This cover closes the belly, sloping chin and end of a rescue drone's hull, from mid-hull aft. It carries no flight load. 20 a year.

Datum: x from the centre plane, y aft from mid-hull, z up.
- Side plates: outer faces x ±45.5; edges through (y, z) (0, 1.6), (44.6, 1.6), (145.4, 57), (145.4, 163.4). Lap these edges; stay within 3 mm of them.
- Fixings: 3.4 mm holes in ears whose inner faces are at x ±40, at y 134, z 130; threaded points facing down at x ±25, y 5.5, z 3.6.
- The roof rests at z 163.4 and is fastened to this cover at x ±25, y 141.5.
- Battery opening: 72 mm wide, z 54 to 89.5. Door screws pass at x ±40, z 71.
- Chin: two cable bushings with 14.1 mm heads, 28 mm apart, centred at x -14, 40 mm up the slope; a 21 x 10 mm plug must pass too.
- Warm air leaves between z 110 and 145.

The side plates already close the flanks, so the cover is a single bent strip 91 mm wide and 1.6 mm thick, lapped over their edges. With so many openings and bosses and only twenty a year, I sinter it in PA12, then fill and paint it.

Lugs behind the ears carry threaded inserts, and two more under the roof take its screws. At the belly the wall thickens to 3.6 mm, so countersunk heads lie flush.

The battery opening matches the bay and has a 0.7 mm funnel at the outer face to lead the battery in. The door's screws only pass through the wall, in 3.4 mm holes.

One 44 x 24 mm window in the chin clears both bushing heads and lets the plug through. Four slots, 50 x 4 mm, give about 790 mm2 for the warm air.

The part in CadQuery (millimetres):

```python
"""Tail cover."""

import math
import cadquery as cq

HULL_W, HULL_L, HULL_H = 91, 294, 165
BELLY_L, CHIN_Z, HULL_R = 90, 56, 5
COVER = 1.6
OUTER, END = HULL_W / 2, HULL_L / 2
DECK = HULL_H - COVER
CHIN_ANGLE = math.degrees(math.atan2(CHIN_Z, END - BELLY_L / 2))
STEP_Y, ROOF_Z, ROOF_WALL = 69, 200, 2
M3_CLEAR = 3.4
INSERT_D = 4
INSERT_HOLE = 6.5
BOSS_D = 8
BOSS_L = 7.5
COVER_SCREW = (134, 130)
DECK_SCREW = (25, 141.5)
BELLY_SCREW, BELLY_PAD = (25, 5.5), 3.6
TRAY_Z = 54
PACK_W = 70
PACK_H = 33
PACK_PLAY = 1
HEADROOM = 2.5
BAY_W = PACK_W + 2 * PACK_PLAY
BAY_TOP = TRAY_Z + PACK_H + HEADROOM
BAY_LEAD_IN = 0.7
DOOR_SCREW = (40, 71)
MAIN_PLUG_SIZE = (30, 21, 10)
GRIP_AT = 40
GRIP_MID = -14
GRIP_PITCH = 28
GRIP_HEAD = 14.1
STANDOFF_L = 80
SIDES = (1, -1)


def polar(radius, degrees):
    return radius * math.cos(math.radians(degrees)), radius * math.sin(math.radians(degrees))


def span(x, y, z):
    """A box between the given bounds."""
    size = [abs(b - a) for a, b in (x, y, z)]
    return cq.Workplane("XY").box(*size, centered=False).translate((min(x), min(y), min(z)))


def bore(point, way, d, deep):
    """A cylinder that runs from point along way."""
    return cq.Workplane(cq.Plane(origin=point, normal=way)).circle(d / 2).extrude(deep)


def hull(width, inset=0):
    """The hull's side view, extruded to width about the middle."""
    shift = inset * math.tan(math.radians(CHIN_ANGLE / 2))
    rise = inset * math.tan(math.radians(45 - CHIN_ANGLE / 2))
    half = [(BELLY_L / 2 - shift, inset), (END - inset, CHIN_Z + rise), (END - inset, HULL_H - inset)]
    return (
        cq.Workplane("YZ", origin=(-width / 2, 0, 0))
        .polyline(half + [(-y, z) for y, z in half[::-1]])
        .close()
        .extrude(width)
        .edges("|X")
        .fillet(HULL_R - inset)
    )


# Belly, chin and end wall
tail = (
    hull(HULL_W)
    .faces("|X")
    .edges()
    .fillet(1)
    .cut(hull(2 * HULL_W, COVER))
    .intersect(span((-HULL_W, HULL_W), (0.1, HULL_L), (-1, HULL_H - HULL_R)))
    .cut(span((-HULL_W, HULL_W), (0, STEP_Y - ROOF_WALL), (CHIN_Z, ROOF_Z)))
)

# Lugs for the cover screws, and pads for the belly screws
y, z = COVER_SCREW
lug = STANDOFF_L / 2
for t in SIDES:
    tail = (
        tail.union(span((t * lug, t * (lug - BOSS_L)), (y - BOSS_D / 2, END - 1), (z - BOSS_D / 2, z + BOSS_D / 2)))
        .cut(bore((t * lug, y, z), (-t, 0, 0), INSERT_D, INSERT_HOLE))
        .union(span((t * BELLY_SCREW[0] - 6, t * BELLY_SCREW[0] + 6), (0.1, 11), (1, BELLY_PAD)))
    )
tail = (
    tail.copyWorkplane(cq.Workplane("YX"))
    .pushPoints([(BELLY_SCREW[1], t * BELLY_SCREW[0]) for t in SIDES])
    .cskHole(M3_CLEAR, 2 * 3.45, 90, BELLY_PAD)
)

# End wall up to the deck, with the deck and door screws
tail = tail.union(span((-OUTER + 1, OUTER - 1), (END - COVER, END), (HULL_H - HULL_R, DECK)))
for s in SIDES:
    x, y = s * DECK_SCREW[0], DECK_SCREW[1]
    tail = (
        tail.union(span((x - 4, x + 4), (y - 4, END - 1), (DECK - BOSS_L, DECK)))
        .cut(bore((x, y, DECK), (0, 0, -1), INSERT_D, INSERT_HOLE))
        .cut(bore((s * DOOR_SCREW[0], END, DOOR_SCREW[1]), (0, -1, 0), M3_CLEAR, COVER))
    )

# battery hatch, its sill level with the tray's floor
tail = tail.cut(span((-BAY_W / 2, BAY_W / 2), (END - 10, END), (TRAY_Z, BAY_TOP)))

# cooling air leaves here
vents = cq.Workplane("XZ", origin=(0, END, 128)).rarray(1, 9, 1, 4).slot2D(50, 4).extrude(10)
tail = tail.cut(vents)

# The funnel that leads the pack into its bay: BAY_LEAD_IN wider all round at the end wall
mouth = (
    cq.Workplane("XZ", origin=(0, END, (TRAY_Z + BAY_TOP) / 2))
    .rect(BAY_W + 2 * BAY_LEAD_IN, BAY_TOP - TRAY_Z + 2 * BAY_LEAD_IN)
    .workplane(offset=BAY_LEAD_IN)
    .rect(BAY_W, BAY_TOP - TRAY_Z)
    .loft(ruled=True)
)
tail = tail.cut(mouth)

# the main leads stand clear in it, and their plug passes through
along_y, along_z = polar(GRIP_AT, CHIN_ANGLE)
grip_plane = cq.Plane(
    origin=(GRIP_MID, BELLY_L / 2 + along_y, along_z),
    xDir=(1, 0, 0),
    normal=(0, *polar(1, CHIN_ANGLE - 90)),
)
grip_outline = cq.Sketch().rect(GRIP_PITCH + GRIP_HEAD + 2, MAIN_PLUG_SIZE[1] + 3).vertices().fillet(6)
grip_opening = cq.Workplane(grip_plane).workplane(offset=-3).placeSketch(grip_outline).extrude(6)
tail = tail.cut(grip_opening)

result = tail
```
